We need a bolted joint between a robot's discharge pipe and the threaded nipple for the shore hose, so that the nipple can be changed when its thread is damaged. Both ends are stainless 304 and 76.1 mm outside. Each end gets one of these parts, flush with the pipe's end face, and a flat rubber gasket cut to suit goes between.

Inside pressure reaches 2.5 bar. The mixture is silt and fresh water. Bolts are to be M6, our stock size, with nuts 10 mm across flats. Two per robot make 120 a year.

One ring serves both sides of the joint: 5 mm stainless 304, laser-cut, 108 mm outside. The bore of 76.4 mm slides over the pipe with 0.15 mm all round, ready for welding.

The bolt circle is as small as the weld allows. On a 47 mm radius, the corner of an M6 nut reaches in to 41.2 mm and the pipe's wall is at 38 mm, which leaves about 3 mm for the weld. Outside the 6.6 mm holes there is still 3.7 mm of metal.

Six bolts keep the pressure on the gasket even. If the 2.5 bar crept over the whole face, it would push with 0.25 x 9160 = 2.3 kN, or 380 N a bolt, which is light work for M6. Equal spacing lets the nipple's side go on in any of six positions.

CAD program (build123d, mm):

```python
"""Outlet flange."""

import math
from build123d import *

PIPE_D = 76.1
FLANGE_T = 5
OUTLET_FLANGE_D = 108
OUTLET_BOLT_R = 47
THREAD = {3: (0.5, 3.4, 2.5), 4: (0.7, 4.5, 3), 5: (0.8, 5.5, 4), 6: (1, 6.6, 5), 8: (1.25, 9, 6), 10: (1.5, 11, 8), 12: (1.5, 13, 10), 16: (1.5, 17, 14), 20: (1.5, 21, 17), 24: (1.5, 25, 19)}


def sin(angle):
    return math.sin(math.radians(angle))


def cos(angle):
    return math.cos(math.radians(angle))


def polar(radius, angle, centre=(0, 0)):
    return centre[0] + radius * cos(angle), centre[1] + radius * sin(angle)


def ring(radius, count, turn=0):
    return [polar(radius, turn + 360 * k / count) for k in range(count)]


class Holes(BaseSketchObject):
    """Round holes of one diameter in a sketch."""

    def __init__(self, d, spots):
        super().__init__(Compound([Pos(*spot) * Face(Wire.make_circle(d / 2)) for spot in spots]), align=None, mode=Mode.SUBTRACT)


def clear(size):
    return THREAD[size][1]


OUTLET_SCREWS = ring(OUTLET_BOLT_R, 6)


def lift(where, z):
    return where * Pos(0, 0, z)


def flip(where, z=0):
    return where * Location((0, 0, z), (180, 0, 0))


def spots(where, points, z=0, under=False):
    return [(flip if under else lift)(where * Pos(*point), z) for point in points]


bore = PIPE_D + 0.3
t = FLANGE_T

with BuildPart() as piece:
    with BuildSketch():
        Circle(OUTLET_FLANGE_D / 2)
        Holes(bore, [(0, 0)])
        Holes(clear(6), OUTLET_SCREWS)
    extrude(amount=t)

result = piece.part
```
